- Closes a grease-filled gearbox behind an AGV wheel and carries the outer bearings of two shafts.
- Datum: the joint face on the axle, z toward the wheel, x toward the second shaft at 48.53.
- Case: flat bed from x -47 to 96 between lips at y ±52. Its room has radius 41 round the axle and 32 round the second shaft. A 1.5 mm O-ring seals against the cover's flat face, from a groove in the bed 2 wide and 1.15 deep, centred 2.4 outside the room's wall. M5 threads at (-39, ±44), (39, ±44), (69, ±44), (87, ±29); 5 mm dowels, 4.5 proud, at (-39, 30) and (78.5, -37).
- Axle: bearing 52 x 15 from z -3, then a 0.5 shim; lip seal 40 x 7 on a 24 mm shaft.
- Second shaft: bearing 28 x 8 from z -3, then a 0.5 shim.
- Wheel: rim from z 13 outside 110 across; centre from z 24.5.
- Radial load on the axle bearing 2,460 N.
- 500 a year, IP54.

The two bearing seats must line up with those in the case, so the joint face, dowel holes and seats are all cut in the first set-up. The cover is milled from 6061-T6 plate.

The plate is 8 mm thick, which leaves 5 mm to the wheel's rim. The second shaft's bearing and shim need a seat 8.5 mm deep and would break through. A 3 mm spigot inside the case's room gives that depth back and leaves a 2.5 mm floor.

Round the axle a 62 mm boss rises to z 21.5, inside the wheel's hollow and 3 mm short of its centre. It leaves 5 mm of wall round the 52 mm bearing. The seal goes in from the inside against a 2 mm lip.

Counterbores 5.2 mm deep sink the M5 heads below the face. The dowel holes are 5.02 mm, so the cover slips off while the pins stay in the case.

The part in OpenSCAD (millimetres):

```openscad
// Case cover.

$fn = 180;
eps = 0.01;

LEAD_IN = 0.5;
CLEARANCE = 5.5;  // M5
COUNTERBORE = 10;  // M5
B7001 = [12, 28, 8];
B6205 = [25, 52, 15];
OUTPUT_SEAL = [24, 40, 7];
OUTPUT_SHIM = [42, 52, 0.5];
MID_SHIM = [20, 28, 0.5];
MODULE = 1.25;
HELIX = 15;
PINION_TEETH = 14;
GEAR_TEETH = 61;
MID_X = MODULE * (PINION_TEETH + GEAR_TEETH) / 2 / cos(HELIX);  // axle to intermediate shaft
PAD_OUT = 47;
BODY_END = 96;
LIP_Y = 52;
GEAR_ROOM_R = 41;
BEVEL_ROOM_R = 32;
MID_SEAT_L = B7001[2] + MID_SHIM[2];
COVER_SCREWS = [for (p = [[-39, 44], [39, 44], [69, 44], [87, 29]], side = [1, -1]) [p[0], side * p[1]]];
DOWEL_L = 12;
DOWEL_DEPTH = 7.5;
DOWELS = [[-39, 30], [78.5, -37]];
COVER_T = 8;
COVER_GAP = 0.8;
COVER_CORNER_R = 4;
COVER_CHAMFER = 8;
COVER_BORE_DEPTH = 5.2;
COVER_SPIGOT = 3;
COVER_SPIGOT_PLAY = 0.3;
COVER_BOSS_D = 62;
COVER_BOSS_Z = 21.5;
COVER_BOSS_CHAMFER = 1;
COVER_LIP = 2;
COVER_HOLE_D = 28;

COVER_BORES = [
    [B6205[1], B6205[2] + OUTPUT_SHIM[2] - COVER_SPIGOT],
    [OUTPUT_SEAL[1], COVER_BOSS_Z - COVER_LIP],
    [COVER_HOLE_D, COVER_BOSS_Z + eps]
];  // diameter, floor
COVER_DOWEL_D = 5.02;
COVER_DOWEL_DEPTH = DOWEL_L - DOWEL_DEPTH + 0.5;  // the m6 dowels stay in the case and slip into the cover

module cover_outline() {
    end = BODY_END - COVER_GAP;
    y = LIP_Y - COVER_GAP;
    offset(r = COVER_CORNER_R) offset(delta = -COVER_CORNER_R)
        polygon([
            [end, y - COVER_CHAMFER], [end - COVER_CHAMFER, y], [-PAD_OUT, y],
            [-PAD_OUT, -y], [end - COVER_CHAMFER, -y], [end, -y + COVER_CHAMFER]
        ]);
}

// Spigot that fits the room for the two large gears, chamfered at its end.
module spigot() {
    hull()
        for (c = [[0, GEAR_ROOM_R], [MID_X, BEVEL_ROOM_R]]) {
            r = c[1] - COVER_SPIGOT_PLAY;
            translate([c[0], 0, -COVER_SPIGOT]) {
                cylinder(h = LEAD_IN, r1 = r - LEAD_IN, r2 = r);
                translate([0, 0, LEAD_IN])
                    cylinder(h = COVER_SPIGOT - LEAD_IN + eps, r = r);
            }
        }
}

module boss() {
    r = COVER_BOSS_D / 2;
    rotate_extrude()
        polygon([
            [0, 0], [r, 0], [r, COVER_BOSS_Z - COVER_BOSS_CHAMFER],
            [r - COVER_BOSS_CHAMFER, COVER_BOSS_Z], [0, COVER_BOSS_Z]
        ]);
}

// Bore from mouth up to floor, with a lead-in cone at its mouth.
module seat(d, mouth, floor, size = LEAD_IN) {
    translate([0, 0, mouth - eps]) {
        cylinder(h = floor - mouth + eps, d = d);
        cylinder(h = 2 * size + eps, r1 = d / 2 + size + eps, r2 = d / 2 - size);
    }
}

module screw_hole() {
    translate([0, 0, -eps])
        cylinder(h = COVER_T + 2 * eps, d = CLEARANCE);
    translate([0, 0, COVER_T - COVER_BORE_DEPTH])
        cylinder(h = COVER_BORE_DEPTH + eps, d = COUNTERBORE);
}

difference() {
    union() {
        linear_extrude(COVER_T) cover_outline();
        spigot();
        boss();
    }

    // seats, bored from the inside
    for (i = [0 : len(COVER_BORES) - 1])
        seat(COVER_BORES[i][0], i == 0 ? -COVER_SPIGOT : COVER_BORES[i - 1][1], COVER_BORES[i][1]);
    translate([MID_X, 0, 0])
        seat(B7001[1], -COVER_SPIGOT, MID_SEAT_L - COVER_SPIGOT);

    for (p = DOWELS)
        translate([p[0], p[1], -eps])
            cylinder(h = COVER_DOWEL_DEPTH + eps, d = COVER_DOWEL_D);

    for (p = COVER_SCREWS)
        translate(p) screw_hole();
}
```
